- Free-running wheel at the corner of a toy that both flies and drives, so its mass counts.
- Datum: the end face of the arm's stub, on the axle's centre, measured outward. The stub is 4.4 mm across; the arm's end lies 1 mm behind its face.
- Axle: a fixed steel pin, 1.5 mm across, with a 3 mm head whose underside stands at 9.3 mm. Its centre is 16.5 mm above the floor.
- A propeller turns 26 mm above the pin's centre.
- Load: 5.6 N, the toy's own weight included, when a hand presses on it; harder knocks in falls of 1 m.
- Speed: about 1 m/s on hard, dry floors, without lubrication.
- Quantity: 800,000 a year. The presses fill no wall under 0.7 mm.

The axle's height sets the diameter at 33 mm. A solid disc would weigh too much, so the wheel is a round rim on a thin web, moulded in one piece of PP. PP runs dry on steel and takes knocks.

The web is 0.7 mm thick. Five spokes of about 0.75 mm stiffen it on the outer side. They stand about 3 mm high at the hub, where the bending is greatest, and run down toward the rim. The rim is about 1.5 mm thick at the tread.

The hub is 8.9 mm long, which leaves 0.4 mm of end play on the pin. The bore narrows from both ends to 1.64 mm, at 2.7 mm from the hub's inner end. The tread's crown lies 4.8 mm from that end, so under load the wheel tilts by the bore's draft, 0.6 degrees, and the pin bears only on the outer taper, which is 5.9 mm long. Hand load gives a mean bearing pressure of 5.6 / (1.5 x 5.9) = 0.63 MPa.

The gate sits on a pad beside the hub, set back by 0.1 mm. Its centre is outside the stub's radius, so the scar doesn't rub.

CAD program (build123d, mm):

```python
"""Wheel, along z outward from its hub's inner end, which stands 0.2 mm off the stub's face when the end play is shared evenly."""

import functools
import math
from build123d import *

WALL = 0.7  # of the PP mouldings
DRAFT, BORE_DRAFT = 1.0, 0.6
WHEEL_D, WHEEL_W, TREAD_Z, RIM_WALL, WEB_Z = 33, 7, 4.8, 1.4, 2.7  # TREAD_Z and WEB_Z: from the hub's inner end
SPOKES, SPOKE_W, SPOKE_TOP, SPOKE_END, WHEEL_HUB_D, WHEEL_HUB_L = 5, 0.75, 6.6, 3.8, 3.8, 8.9
GATE_PAD_R, GATE_PAD_D, GATE_PAD_Z = 2.7, 1.6, 0.1  # a pad for the gate beside the hub, clear of the stub that the hub runs against
PIN_D = 1.5
WHEEL_PLAY = 0.2


def lean(height, draft):
    return abs(height) * math.tan(math.radians(draft))


def inset(points, by):
    """An anticlockwise outline with its sides moved in, all alike or each by its own amount."""
    by = by if isinstance(by, list) else [by] * len(points)
    sides = [Vector(b[0] - a[0], b[1] - a[1]).normalized() for a, b in zip(points, points[1:] + points[:1])]
    moved = []
    for k, (x, y) in enumerate(points):
        a, b = sides[k - 1], sides[k]
        turn = a.X * b.Y - a.Y * b.X
        moved.append((x + (by[k - 1] * b.X - by[k] * a.X) / turn, y + (by[k - 1] * b.Y - by[k] * a.Y) / turn))
    return moved


def prism(points, z0, z1, draft=0, wall=0.0, at=None):
    """Narrows from z0 toward z1 by draft (one angle, or one a side); the outline holds at the height at."""
    drafts = draft if isinstance(draft, list) else [draft] * len(points)
    way, at = math.copysign(1, z1 - z0), z0 if at is None else at
    low, high = ([(x, y, z) for x, y in inset(points, [wall / math.cos(math.radians(d)) + way * (z - at) * math.tan(math.radians(d)) for d in drafts])] for z in (z0, z1))
    loops = [low, high] + [[low[k - 1], low[k], high[k], high[k - 1]] for k in range(len(points))]
    return Solid(Shell([Face(Wire.make_polygon(loop)) for loop in loops])).fix()


def block(x0, x1, y0, y1, z0, z1, draft=0):
    (x0, x1), (y0, y1) = sorted((x0, x1)), sorted((y0, y1))
    return prism([(x0, y0), (x1, y0), (x1, y1), (x0, y1)], z0, z1, draft)


def post(x, y, z0, z1, d, draft=BORE_DRAFT):
    """A boss or core pin, d across at z0, that narrows toward z1."""
    foot = Plane((x, y, z0), x_dir=(0, 1, 0), z_dir=(0, 0, z1 - z0))
    return Solid.make_cone(d / 2, d / 2 - lean(z1 - z0, draft), abs(z1 - z0), foot) if draft else Solid.make_cylinder(d / 2, abs(z1 - z0), foot)


def hole(x, y, z0, z1, d, lead=0.2):
    """A straight hole from z0 to z1, with a lead-in at z0."""
    return post(x, y, z0, z1, d, 0) + post(x, y, z0, z0 + math.copysign(lead, z1 - z0), d + 2 * lead, 45)


def wheel_dish(wall):
    """The hollow on the wheel's outer side; it follows the rim's inner flank and the web at the distance wall."""
    r, more = WHEEL_W / 2 - wall, WALL - wall
    centre, bore, hub = (WHEEL_D - WHEEL_W) / 2, WHEEL_D / 2 - RIM_WALL + more, WHEEL_HUB_D / 2 - more
    start, end = -math.degrees(math.acos((bore - 0.1 - centre) / r)), -180 + math.degrees(math.asin((TREAD_Z - WEB_Z - wall) / r))
    with BuildPart() as dish:
        with BuildSketch(Plane.XZ):
            with BuildLine():
                flank = CenterArc((centre, TREAD_Z), r, start, end - start)
                Polyline(flank @ 1, (hub, WEB_Z + wall), (hub - 0.12, WHEEL_HUB_L), (bore, WHEEL_HUB_L), flank @ 0)
            make_face()
        revolve(axis=Axis.Z)
    return dish.part


@functools.cache
def make_wheel():
    r, bore, hub = WHEEL_W / 2, WHEEL_D / 2 - RIM_WALL, WHEEL_HUB_D / 2
    with BuildSketch(Plane.XZ) as side:
        Polygon((1.4, 0), (bore + 0.3, 0), (bore + 0.3, SPOKE_END), (1.4, SPOKE_TOP), align=None)
    spoke = extrude(side.sketch, SPOKE_W, both=True) & block(0, WHEEL_D, -SPOKE_W / 2 - 0.05, SPOKE_W / 2 + 0.05, 0, WHEEL_HUB_L, BORE_DRAFT)
    with BuildPart() as wheel:
        with BuildSketch(Plane.XZ):  # a round rim, and a web that lies sunk between its two sides
            with BuildLine():
                start = -180 + math.degrees(math.asin((TREAD_Z - WEB_Z) / r))
                tread = CenterArc((WHEEL_D / 2 - r, TREAD_Z), r, start, 48 - start)
                Polyline(tread @ 1, (hub + 1, (tread @ 1).Y), (hub + 1, WHEEL_HUB_L), (0, WHEEL_HUB_L), (0, 0), (hub - 0.15, 0), (hub - 0.1, WEB_Z), tread @ 0)
            make_face()
        revolve(axis=Axis.Z)
        add(wheel_dish(WALL) - list(PolarLocations(0, SPOKES) * spoke), mode=Mode.SUBTRACT)
        add([post(GATE_PAD_R, 0, WEB_Z, GATE_PAD_Z, GATE_PAD_D, DRAFT), block(hub - 0.5, GATE_PAD_R, -0.5, 0.5, WEB_Z, GATE_PAD_Z, DRAFT)])
        add([hole(0, 0, WHEEL_HUB_L, WHEEL_HUB_L - 0.3, PIN_D + WHEEL_PLAY + 0.1), post(0, 0, WHEEL_HUB_L, WEB_Z, PIN_D + WHEEL_PLAY + 0.08), post(0, 0, 0, WEB_Z, PIN_D + WHEEL_PLAY)], mode=Mode.SUBTRACT)
    return wheel.part


result = make_wheel()
```
